This pan closes the underside of a 23 kg microplate reader. x runs right from the left side, y back, z up from the bench.

The plinth's top is at z=52. Chamber and chassis stand at z=56, screwed through to it (4.2 mm) at (52,48), (52,140), (390,48), (390,140), (60,250), (270,250), (60,322), (255,325), (480,350), (460,293) and (540,293).

The housing stands at z=63, with 4.2 mm screws from below at (8,256), (8,378), (570,378), (570,170), (570,-2) and (447.5,-2).

The outer skin lies at x=0 and 580, y=388 and -12, but y=0 left of x=124. Ahead of y=245 the cover hangs to x=4, its front corner to 8.7. Its latch tongue, y=-7.7 to -3.7, drops behind the pan's front to z=58.

Screw heads and nuts, up to 7.6 mm across, hang under the chassis at (152,320), (212,340), (339,320), (399,340), (477,217) and (527,267). A 60 mm fan draws air at (502,242).

Ethanol wipes; 150 yearly.

One piece has to join plinth, chassis, housing and latch over 580 x 400 mm. With 150 a year it is cast in polyurethane, rim up, and painted. Floor and rim are both 4 mm thick. Four corners have radii of 6 mm outside and 2 mm inside, which keeps the wall even.

The rim reaches z=63. The latch tongue hooks 5 mm behind it with 0.3 mm of play, and stays 2 mm off the floor. Beside the cover the pan starts at x=9.5, 0.8 mm clear of its corner.

Six 13 mm bosses carry the housing. They are counterbored 5 mm from below, so the screw heads lie sunk and 6 mm of plastic remains above them. The other screws clamp the floor between metal and plinth, and need no boss.

Holes of 10 and 8 mm clear the heads and nuts under the chassis, which would otherwise not lie flat. A 58 mm hole serves the fan.

The model, in build123d:

```python
"""Base pan."""

from build123d import *

CUT = Mode.SUBTRACT
X, Y, Z = (1, 0, 0), (0, 1, 0), (0, 0, 1)
WALL, ROUND = 4, 6
WIDTH = 580
BACK = 388
PAN_Z = 52
SEAM_Z = 63
PAN_X = 9.5
FLOOR_Z = PAN_Z + WALL
COVER_D = 250
FIELD_X = (124, 436)
FIELD_Y = -12
TRAY_SCREWS = [(x, y) for x in (52, 390) for y in (48, 140)]
CHASSIS_SCREWS, SUPPLY_FEET = [(60, 250), (270, 250), (60, 322), (255, 325), (480, 350)], [(460, 293), (540, 293)]
HOUSING_SCREWS = [(8, 256), (8, 378), (570, 378), (570, 170), (570, -2), (447.5, -2)]
SHEET = 2
MONOS = [(117, 350, FLOOR_Z + SHEET), (304, 350, FLOOR_Z + SHEET)]  # two monochromators, screwed to the chassis from below
MONO_FEET = [(35, -30), (95, -10)]
FAN = (502, 242)
FAN_SCREWS = [(-25, -25), (25, 25)]


def sketch_plane(axis, at):
    return {X: Plane.YZ.offset(at), Y: Plane.XZ.offset(-at), Z: Plane.XY.offset(at)}[axis]


def prism(axis, a, b, outline, mode=Mode.ADD):
    """Extrudes an outline of (u, v) or (u, v, corner radius) from a to b. Along X it lies in y, z; along Y in x, z."""
    with BuildSketch(sketch_plane(axis, a)) as face:
        Polygon(*[p[:2] for p in outline], align=None)
        for u, v, r in (p for p in outline if len(p) == 3 and p[2]):
            fillet(face.vertices().sort_by_distance((u, v, 0))[0], r)
    extrude(face.sketch, b - a, dir=axis, mode=mode)


def rounds(axis, a, b, places, d, mode=Mode.ADD):
    """Extrudes a circle at each place."""
    with BuildSketch(sketch_plane(axis, a)) as face:
        with Locations(*places):
            Circle(d / 2)
    extrude(face.sketch, b - a, dir=axis, mode=mode)


def holes(axis, a, b, places, d):
    rounds(axis, a, b, places, d, CUT)


def around(centre, offsets):
    return [(centre[0] + a, centre[1] + b) for a, b in offsets]


def outline(i):
    r = ROUND - i
    return [(PAN_X + i, i, 1), (FIELD_X[0] + i, i), (FIELD_X[0] + i, FIELD_Y + i, r), (WIDTH - i, FIELD_Y + i, r), (WIDTH - i, BACK - i, r),
            (i, BACK - i, r), (i, COVER_D - WALL + i), (PAN_X + i, COVER_D - WALL + i)]
with BuildPart() as pan:
    prism(Z, PAN_Z, SEAM_Z, outline(0))
    prism(Z, FLOOR_Z, SEAM_Z, outline(WALL), CUT)
    rounds(Z, FLOOR_Z, SEAM_Z, HOUSING_SCREWS, 13)
    holes(Z, PAN_Z, SEAM_Z, HOUSING_SCREWS + TRAY_SCREWS + CHASSIS_SCREWS + SUPPLY_FEET, 4.6)
    holes(Z, PAN_Z, PAN_Z + 5, HOUSING_SCREWS, 8.6)
    holes(Z, PAN_Z, FLOOR_Z, [p for m in MONOS for p in around(m, MONO_FEET)], 10)  # room for screw heads
    holes(Z, PAN_Z, FLOOR_Z, [FAN], 58)
    holes(Z, PAN_Z, FLOOR_Z, around(FAN, FAN_SCREWS), 8)

result = pan.part
```
